- A button that opens a pilot valve by hand and can be left on by a turn with a screwdriver.
- Datum: the plunger's axis; heights in mm up the button's own axis, which crosses it at right angles.
- Cover: top face at 19.5; 7 mm bore down to 9.8; 4.2 mm bore on down to 3.5, sealed by an O-ring 2 x 1.25.
- Plunger: a 9 mm flange whose near face is 0.8 from the button's axis. It must move more than 0.2 and less than 0.6, however hard one presses.
- A fixed pilot seat reaches up to height 2.
- Return spring, 6 mm outside, stands on 9.8 and is 4.9 long when fitted: 7.5 N, rising 2.9 N per mm.
- Locking plate: 1 thick, underside at 15.5, straight edge 2.55 from the button's axis.
- Up to 10 bar below; push under 40 N. 4,000 a year.

Pressing has to give a fixed lift, so a cone does the moving and a cylinder does the holding. The cylinder is 2.5 in diameter: 1.25 - 0.8 = 0.45 of lift, and no more if pushed further. The tip starts at 3.9. After 1.4 of travel the cylinder begins at 4.1, inside the flange's 4.5 radius, and the tip stops at 2.5, clear of the seat.

A waist 2.4 high around the 1 mm plate sets that travel. Its lower part is a collar that slips under the plate when the button is pressed and turned. Flats 2.3 from the axis stop it at off and at a quarter turn.

The O-ring's groove floor is 2, a 12% squeeze. This is also the thinnest section above the cone: 40 N / 3.14 mm² = 13 MPa.

The push at 10 bar is 11.5 N of spring plus 13.9 N of air, before friction. The button is turned from brass bar, then the slot and waist are milled.

The part in CadQuery (millimetres):

```python
"""Override. Its cone lifts the plunger. Pushed and turned, its collar stays under the locking plate, on which the waist's flats stop."""

from math import cos, radians, sin, tan
import cadquery as cq

CONE = 30
LEAD_IN = 0.3  # chamfer that a seal or a sliding piece passes
POCKET_FLOOR = 15.5
BUTTON_D, BUTTON_TOP = 6.9, 21
SLOT_W, SLOT_L, SLOT_DEPTH = 1, 5.5, 0.8
PUSH, LATCH = 1.4, 1.25  # travel, and travel when latched
FREE_TURN = 35
FULL_TURN = 90
LOCK_T = 1
WAIST_D, WAIST = 4.6, (POCKET_FLOOR + LATCH, POCKET_FLOOR + LOCK_T + PUSH)
FLANGE_Z, STEM_D, STEM_GROOVE_D, STEM_GROOVE = 14.7, 4.12, 2, (7.7, 9.4)
TIP_Z, TIP_D, LIFTER_D, LIFTER_TOP = 3.9, 0.6, 2.5, 6.3  # the lifter holds the plunger 0.45 up, however far it is pushed
CONE_TOP = TIP_Z + (LIFTER_D - TIP_D) / 2 / tan(radians(CONE))
STEM_FOOT = LIFTER_TOP + (STEM_D - LIFTER_D) / 2


def waist(turn, low):
    """What stays of the button's section where the locking plate lets it turn so far: two flats and the arc between them."""
    r, angle = WAIST_D / 2, radians(turn)
    return (
        cq.Workplane("XY", origin=(0, 0, low))
        .moveTo(-BUTTON_D, -r)
        .lineTo(0, -r)
        .threePointArc((r * sin(angle / 2), -r * cos(angle / 2)), (r * sin(angle), -r * cos(angle)))
        .line(BUTTON_D * cos(angle), BUTTON_D * sin(angle))
        .lineTo(-BUTTON_D, BUTTON_D)
        .close()
        .extrude(WAIST[1] - low)
    )


r = BUTTON_D / 2
button = (
    cq.Workplane("XZ")
    .polyline([
        (0, TIP_Z), (TIP_D / 2, TIP_Z), (LIFTER_D / 2, CONE_TOP), (LIFTER_D / 2, LIFTER_TOP), (STEM_D / 2, STEM_FOOT),
        (STEM_D / 2, STEM_GROOVE[0]), (STEM_GROOVE_D / 2, STEM_GROOVE[0]),
        (STEM_GROOVE_D / 2, STEM_GROOVE[1]), (STEM_D / 2, STEM_GROOVE[1]),
        (STEM_D / 2, FLANGE_Z), (r, FLANGE_Z),
        (r, BUTTON_TOP - LEAD_IN), (r - LEAD_IN, BUTTON_TOP), (0, BUTTON_TOP),
    ])
    .close()
    .revolve(360, (0, 0, 0), (0, 1, 0))
)
for turn, low in ((FREE_TURN, POCKET_FLOOR), (FULL_TURN, WAIST[0])):
    surround = cq.Workplane("XY", origin=(0, 0, low)).circle(r + 1).extrude(WAIST[1] - low)
    button = button.cut(surround.cut(waist(turn, low)))

slot = (
    cq.Workplane("XY", origin=(0, 0, BUTTON_TOP))
    .slot2D(SLOT_L, SLOT_W, 90)
    .extrude(-SLOT_DEPTH)
)
result = button.cut(slot)
```
